Needed: a long shaft that carries the tool-turning drive from a motor at the back of a robot's arm to a bevel gear in the wrist. All positions are measured forward from the motor's mounting face.

- Motor coupling: a splined socket from 50 to 64 mm, module 0.8, 18 teeth, 25° pressure angle. The motor must pull off it rearward.
- Front bearing, 17 × 35 × 10: 882 to 892 mm.
- Bevel gear, bore 17, 5 mm keyway: 892.5 to 906.5 mm, in front of a 0.5 mm shim.
- Oil seal for a 20 mm shaft: 877 to 881 mm.
- A separate hollow shaft surrounds it from 66 to 882 mm, with a 27 mm bore and 38 mm outside. It runs in bearings centred at 110 and 869 mm and turns at its own speed. A support may bear on it anywhere.
- 10 N m, with peaks of 25 N m, at up to 3,000 rpm.
- 1,000 pieces a year.

Speed, not torque, is the difficulty. A 20 mm shaft held only at the coupling and the front bearing spans about 830 mm and whirls near 3,500 rpm, too close to 3,000. A steady bearing near half length halves the span, which on a rigid support would lift that to about 13,000 rpm. But it stands in the hollow shaft, which bows too: with 759 mm between its bearings that shaft alone whirls near 9,800 rpm, and the two together near 8,000 rpm, still over two and a half times 3,000.

Its seat is 20.01 mm across, at 480 to 484 mm. The shaft is 20 mm behind the seat and 21 mm in front, so the bearing slides on from the rear and stops at the step. That leaves 3 mm of running room in the hollow shaft.

The front steps down to 20 mm for the seal, on a hardened and ground track, then to 17 mm for bearing, shim and keyed gear. At the rear, the hobbed spline is 15 mm long and ends in a 12.2 mm relief where the hob runs out. This is the weakest section: 16 × 25,000 / (π × 12.2³) = 70 MPa in torsion, modest for C45. The shaft is turned from drawn bar.

The model, in CadQuery:

```python
"""A6 shaft. z points forward, and the motor's mounting face lies at z = -195.
A steady bearing at half its length, seated by a hard rubber ring in the hollow shaft's drawn bore, keeps its whirling speed well above 3,000 rpm."""

import math
import cadquery as cq


def polar(radius, angle):
    return radius * math.cos(math.radians(angle)), radius * math.sin(math.radians(angle))


ARM_LENGTH = 1000
LEAD_IN = 0.5
LIGHT_PRESS = 0.01
MOTOR_SHAFT_LENGTH = 50
ARM_REAR = -195
CROSS_AT = -264
A6_SPLINE = (0.8, 18)
SPLINE_ANGLE = 25
STEADY_AT = 285
BEVEL_BACK = 39
KEY = (5, 5, 3, 12)  # DIN 6885: width, height, depth and length


def spline_outline(module, teeth):
    """The corners of an involute spline."""
    pitch, pressure = module * teeth / 2, math.radians(SPLINE_ANGLE)
    radii = [pitch + module * up for up in (-1.25, 0, 1.01)]

    def involute(angle):
        return math.tan(angle) - angle

    def half(r):
        at_r = math.acos(min(1, pitch * math.cos(pressure) / r))
        return math.degrees(math.pi * module / 2 / (2 * pitch) + involute(pressure) - involute(at_r))

    return [polar(r, 360 * k / teeth + side * half(r)) for k in range(teeth) for side in (-1, 1) for r in radii[::-side]]


PINION_AT = ARM_LENGTH + CROSS_AT
BEVEL_KEY = 32
A5_SHAFT_END = PINION_AT - BEVEL_BACK - 10

start, (module, teeth) = ARM_REAR + MOTOR_SHAFT_LENGTH + 2, A6_SPLINE
end = PINION_AT - 24
tip = module * (teeth + 2) / 2
runout = (module * (teeth - 2.5) - 0.2) / 2
steady = (20 + LIGHT_PRESS) / 2

# Turned contour of (radius, z)
profile = [
    (0, start),
    (tip - LEAD_IN, start),
    (tip, start + LEAD_IN),
    (tip, start + 15),
    (runout, start + 15),  # the hob runs out here
    (runout, start + 26),
    (10 - LEAD_IN, start + 26),
    (10, start + 26 + LEAD_IN),
    (10, STEADY_AT),
    (steady, STEADY_AT),
    (steady, STEADY_AT + 4),
    (10.5, STEADY_AT + 4),
    (10.5, A5_SHAFT_END - 14),
    (10, A5_SHAFT_END - 14),
    (10, A5_SHAFT_END - LEAD_IN),
    (10 - LEAD_IN, A5_SHAFT_END),
    (8.5, A5_SHAFT_END),
    (8.5, end - LEAD_IN),
    (8.5 - LEAD_IN, end),
    (0, end),
]
shaft = cq.Workplane("XZ").polyline(profile).close().revolve(360, (0, 0), (0, 1))

# Spline
tooth_gaps = (
    cq.Workplane("XY", origin=(0, 0, start))
    .circle(module * (teeth + 4) / 2)
    .polyline(spline_outline(module, teeth))
    .close()
    .extrude(15)
)

# Keyseat for the bevel pinion
wide, _, depth, long = KEY
keyseat = (
    cq.Workplane(cq.Plane((8.5 - depth, 0, PINION_AT - BEVEL_KEY), (0, 0, -1), (1, 0, 0)))
    .slot2D(long, wide)
    .extrude(depth + 1)
)

result = shaft.cut(tooth_gaps).cut(keyseat)
```
